Design the cover that keeps a ball joint together on a vacuum cup. Its underside, the datum, bolts to an aluminium disc with three M4 x 8 socket screws on a 29 mm circle; 5 mm of each screw must enter the disc, and the heads are 7 mm across and 4 mm high. The ball is 15.95 mm across, with its centre 1 mm below the datum, and pulls upwards with 1,000 N in the test through a plastic ring. That ring is 18.85 mm across, has a 14 mm bore, and its top is 3.5 mm above the datum. A 9 mm steel neck rises from the ball and must stop against this cover at 22 degrees, any way round. At that angle a nut on the stem dips to 8.2 mm above the datum. If the ring fails, the load must not drop. Quantity: 2,000 a year.

The neck strikes this piece whenever the cup reaches its stop, so it is turned from 303 stainless steel.

It is 8 mm thick, just under the nut's lowest point. The opening flares at 22 degrees to 17 mm at the top, so the neck lands along a line and not on an edge. Below the flare the throat is 14 mm. It backs the whole top of the plastic ring, and is too small for the 15.95 mm ball, so the steel catches the load if the ring goes.

The recess for the ring is 18.9 mm across and 3.5 mm deep, cut in the same chucking as the underside because its depth sets the joint's play. Counterbores 5 mm deep leave 3 mm under each head. That puts 5 mm of screw into the disc and sinks the heads 1 mm below the top. Each screw takes 1,000 / 3 = 333 N in the test. The outside is 43 mm, with a bevel to 38 mm.

The model, in FreeCAD:

```python
"""Flange. Holds the seat ring down over the ball; its flared opening is the stop. Origin: the middle of the face on the disc."""

import FreeCAD as App
import Part
from FreeCAD import Vector
from math import cos, radians, sin, tan

EDGE = 0.3  # broken edges and small lead-ins
SCREW_CLEAR_D = 4.5
POCKET_D = 18.9  # the recess, 0.05 wider than the plastic ring
FLANGE_D = 43
FLANGE_T = 8
FLANGE_TOP_D = 38
FLANGE_BEVEL_H = 1.5
FLANGE_SCREWS = 3
FLANGE_CIRCLE = 29
COUNTERBORE_D = 8
COUNTERBORE_DEPTH = 5
RECESS_DEPTH = 3.5  # for the plastic seat ring
THROAT_D = 14  # the steel backs the whole ring, and would catch the ball without it
SWING = 22  # degrees each way, until the neck meets the flange
BALL_SUNK = 1  # centre below the disc's top
NECK_D = 9
OPENING_D = NECK_D / cos(radians(SWING)) + 2 * (FLANGE_T + BALL_SUNK) * tan(radians(SWING))
THROAT_TOP = FLANGE_T - (OPENING_D - THROAT_D) / 2 / tan(radians(SWING))

points = [(POCKET_D / 2 + EDGE, 0), (FLANGE_D / 2 - EDGE, 0), (FLANGE_D / 2, EDGE), (FLANGE_D / 2, FLANGE_T - FLANGE_BEVEL_H),
          (FLANGE_TOP_D / 2, FLANGE_T), (OPENING_D / 2, FLANGE_T), (THROAT_D / 2, THROAT_TOP), (THROAT_D / 2, RECESS_DEPTH),
          (POCKET_D / 2, RECESS_DEPTH), (POCKET_D / 2, EDGE)]
profile = Part.makePolygon([Vector(x, 0, z) for x, z in points + points[:1]])
flange = Part.Face(profile).revolve(Vector(0, 0, 0), Vector(0, 0, 1), 360)

for i in range(FLANGE_SCREWS):
    angle = radians(i * 360 / FLANGE_SCREWS)
    x = FLANGE_CIRCLE / 2 * cos(angle)
    y = FLANGE_CIRCLE / 2 * sin(angle)
    flange = flange.cut(Part.makeCylinder(SCREW_CLEAR_D / 2, FLANGE_T, Vector(x, y, 0)))
    flange = flange.cut(Part.makeCylinder(COUNTERBORE_D / 2, COUNTERBORE_DEPTH, Vector(x, y, FLANGE_T - COUNTERBORE_DEPTH)))
    flange = flange.cut(Part.makeCone(COUNTERBORE_D / 2, COUNTERBORE_D / 2 + EDGE, EDGE, Vector(x, y, FLANGE_T - EDGE)))

result = flange
Part.show(result)
```
